- Finishes the outer end of the motor shell at a robot arm's shoulder, and marks the joint in the arm's second colour.
- The shell ends in a closed flat disc, 84 mm across. Datum: its centre.
- Two pilot holes of 2.3 mm for 2.9 x 9.5 tapping screws lie 30 mm to either side, through a 6 mm wall. The screw heads are 5.5 mm across and 2.4 mm high.
- It moves with the arm among glassware, so no sharp edge and no head may stand out.
- Load: wiping, and a knock by hand.
- 20 a year, and the styling may still change.

Nothing but looks and touch loads this piece, and its shape may change, so a mould would be wasted. It is sintered from PA12 powder and painted.

The disc matches the shell's 84 mm and is 5 mm thick. That allows a 4 mm radius round the outer edge, which feels smooth and catches nothing.

Each screw has a 3.2 mm hole and a 6.2 mm recess, 2.5 mm deep. The 2.4 mm head ends just below the surface, with 2.5 mm of nylon under it. The screw then reaches 7 mm into the shell, through the whole 6 mm wall.

The back is hollowed 3 mm deep over a 50 mm circle. This leaves a 2 mm skin and saves powder, and the screws, on a 60 mm circle, still clamp solid material.

The model, in CadQuery:

```python
"""Shoulder cap. The centre of the shell's end disc lies at (-114, 0, 0), and the cap stands out from it toward -x."""

import cadquery as cq

COVER = 5
CAN_END, CAN = -114, 84

result = (
    cq.Workplane("YZ", origin=(CAN_END, 0, 0))
    .circle(CAN / 2)
    .extrude(-COVER)
    .faces("<X")
    .edges()
    .fillet(COVER - 1)
    .faces(">X")
    .workplane()
    .circle(50 / 2)
    .cutBlind(-(COVER - 2))
    .faces("<X")
    .workplane()
    .pushPoints([(60 / 2, 0), (-60 / 2, 0)])
    .cboreHole(3.2, 6.2, COVER - 2.5)
)
```
